Please design the upper bar of an exoskeleton's thigh, which hangs from a tilt hinge beside the leg.

Heights are below the hinge axis:
- Two hinge blocks carry the bar on their wearer's side. Each is 12 mm wide, centred 14.5 mm fore and aft of the midline, and reaches down to 53 mm. Each has M4 threads at 14 and 41 mm.
- The hinge's outer lugs are 42.4 mm apart, and the bar's top swings between them.
- The thigh's lower bar lies against the outer face, held by two M5 bolts at 153 and 183 mm.
- The thigh shell lies on the wearer's side, held by three M5 screws at 78, 123 and 168 mm.

The bar takes up to 26.5 N m, bending it fore and aft in its own plane. Two a year, used indoors.

The fore-and-aft moment acts in the bar's plane, so a flat strip on edge suits it. I use 6 mm 6061-T6, 30 mm wide. At a 5 mm hole the section modulus is about 900 mm³, which gives 26,500/900 = 29.4 MPa.

The head must cover both hinge blocks, whose outer sides are 41 mm apart, yet pass between lugs 42.4 mm apart. I make it 41 mm wide, which leaves 0.7 mm each side. It keeps that width to 55 mm, just past the blocks, and tapers to 30 mm by 80 mm.

Shell screws and lower-bar bolts fall on one 15 mm pitch, so a single centre row of nine M5 threads, from 63 to 183 mm, serves both. With the threads in the bar, no nuts lie between it and the thigh. The four M4 screws are countersunk, so they are flush on the wearer's side. Laser cutting gives the outline, and a jig places the holes.

CAD program (build123d, mm):

```python
"""Thigh bar."""

from build123d import *

X = Vector(1, 0, 0)
PLATE = 6
CLEAR = {3: 3.4, 4: 4.5, 5: 5.5, 6: 6.6, 8: 9}
SUNK_HEAD = 2.24  # ISO 10642 head, in thread diameters
HOLE_PITCH = 15
CLEVIS_GAP = 42.4
SERRATED = (6.4, 10, 0.7)  # DIN 9250: a serrated washer bites into both faces of each cheek
KNUCKLE_T = 14
KNUCKLE_W = 12
KNUCKLE_L = 53
KNUCKLE_Y = CLEVIS_GAP / 2 - SERRATED[2] - KNUCKLE_W / 2
KNUCKLE_HOLES = (-14, -41)
THIGH_BAR_X, THIGH_BAR_W, THIGH_BAR_END = KNUCKLE_T / 2, 30, -200
THIGH_HOLES = [(0, -63 - HOLE_PITCH * k) for k in range(9)]


def aim(point, axis):
    """A place whose z points along the axis."""
    return Plane(origin=point, z_dir=axis).location


def spots(normal, level, points):
    """Places on the face at that level which looks along the normal; points give the other two coordinates."""
    k = [abs(v) for v in normal].index(1)
    return [aim((*p[:k], level, *p[k:]), normal) for p in points]


def side(x):
    return Plane.YZ.offset(x)


def lathed(profile, axis=Axis.Z):
    """The solid of revolution of (radius, height) corners."""
    with BuildPart() as part:
        with BuildSketch(Plane.XZ if axis == Axis.Z else Plane.XY):
            Polygon(*(profile if axis == Axis.Z else [p[::-1] for p in profile]), align=None)
        revolve(axis=axis)
    return part.part


def cut(places, profile):
    tool = lathed([(0, 0), *profile, (0, profile[-1][1])] if profile[-1][0] else [(0, 0), *profile])
    with Locations(*places):
        add(tool, mode=Mode.SUBTRACT)


def hole(places, d, depth, lead=0):
    cut(places, [(d / 2 + lead, 0), (d / 2, -lead), (d / 2, -depth)] if lead else [(d / 2, 0), (d / 2, -depth)])


def sunk(places, m, depth):
    head, bore = SUNK_HEAD * m / 2, CLEAR[m] / 2
    cut(places, [(head, 0), (bore, bore - head), (bore, -depth)])


KNUCKLE_SCREWS = [(s * KNUCKLE_Y, z) for s in (-1, 1) for z in KNUCKLE_HOLES]

head, half = KNUCKLE_Y + KNUCKLE_W / 2, THIGH_BAR_W / 2
edge = [(head, 0), (head, -KNUCKLE_L - 2), (half, -KNUCKLE_L - 27), (half, THIGH_BAR_END)]
with BuildPart() as bar:
    with BuildSketch(side(THIGH_BAR_X)) as outline:
        Polygon(*edge[::-1], *[(-y, z) for y, z in edge], align=None)
        fillet(outline.vertices(), 3)
    extrude(amount=PLATE)
    sunk(spots(X, THIGH_BAR_X + PLATE, KNUCKLE_SCREWS), 4, PLATE)
    hole(spots(-X, THIGH_BAR_X, THIGH_HOLES), 5, PLATE)

result = bar.part
```
